Operators rinse a microsyringe by hand over a recess in a laboratory instrument's deck. This part lies loose in the recess, catches the rinsings and is carried to the waste can.

- Recess: 68 × 159 mm, 28 mm deep from the deck's face to its floor. The bends at the foot of its walls have an inside radius of 1.5 mm.
- Nothing may stand above the deck, where plates are slid about.
- Hold at least 100 ml.
- Lift out without tools, although the recess leaves no room for fingers outside.
- Withstand methanol, acetone and chloroform, and wipe clean.
- 150 a year.

Chloroform and acetone rule out most plastics and paints, so I use 0.8 mm stainless 304, laser cut and bent into an open box. The corners are welded tight and a PTFE coat makes it wipe clean.

Outside it measures 66 × 154 × 27 mm. That leaves 1 mm at each side, 2.5 mm at each end, and the rim 1 mm below the deck, so a sliding plate cannot catch it. The bends' outside radius is 1.6 mm, so the box sits down on the recess floor without riding on its corners.

Each end wall has an 8 mm eye, centred 20 mm up, to lift it by from inside. The eyes limit the filling height: their lower edges are at 16 mm, so the liner holds 64.4 × 152.4 × 15.2 mm, or 149 ml. That is still half as much again as asked.

The part in CadQuery (millimetres):

```python
"""Waste liner."""

import cadquery as cq

LINER_SHEET = 0.8  # every bend has an inside radius of one thickness
SEAM = 0.2  # gap at closed corners
TRAY_W = 68
TRAY_L = 159
TRAY_H = 28
ON_FLOOR = (True, True, False)


def channel(w, length, h, t):
    """A sheet bent up along both sides, w x h outside, running along Y."""
    inside = (
        cq.Workplane("XY", origin=(0, 0, t))
        .box(w - 2 * t, length, h, centered=ON_FLOOR)
        .edges("|Y and <Z")
        .fillet(t)
    )
    return (
        cq.Workplane("XY")
        .box(w, length, h, centered=ON_FLOOR)
        .edges("|Y and <Z")
        .fillet(2 * t)
        .cut(inside)
    )


def pan(w, l, h, t):
    """An open box, w x l x h outside. Its corners are welded tight; the beads are left out"""
    x, y, r = w / 2 - 2 * t, l / 2 - 2 * t, 2 * t
    reach = w / 2 - t - SEAM
    sides = (
        cq.Workplane("XY", origin=(0, 0, r))
        .pushPoints([(-(w - t) / 2, 0), ((w - t) / 2, 0)])
        .box(t, l, h - r, centered=ON_FLOOR)
    )
    ends = (
        cq.Workplane("XY", origin=(0, 0, r))
        .pushPoints([(0, -(l - t) / 2), (0, (l - t) / 2)])
        .box(2 * reach, t, h - r, centered=ON_FLOOR)
    )
    return (
        channel(w, 2 * y, h, t)
        .union(channel(l, 2 * x, h, t).rotate((0, 0, 0), (0, 0, 1), 90))
        .union(sides)
        .union(ends)
    )


def make_waste_liner():
    """The syringe is rinsed over it by hand. It lifts out of the tray by an eye at each end"""
    eyes = (
        cq.Workplane("XZ", origin=(0, 0, TRAY_H - 8))
        .circle(8 / 2)
        .extrude(TRAY_L / 2, both=True)
    )
    return pan(TRAY_W - 2, TRAY_L - 5, TRAY_H - 1, LINER_SHEET).cut(eyes)


result = make_waste_liner()
```
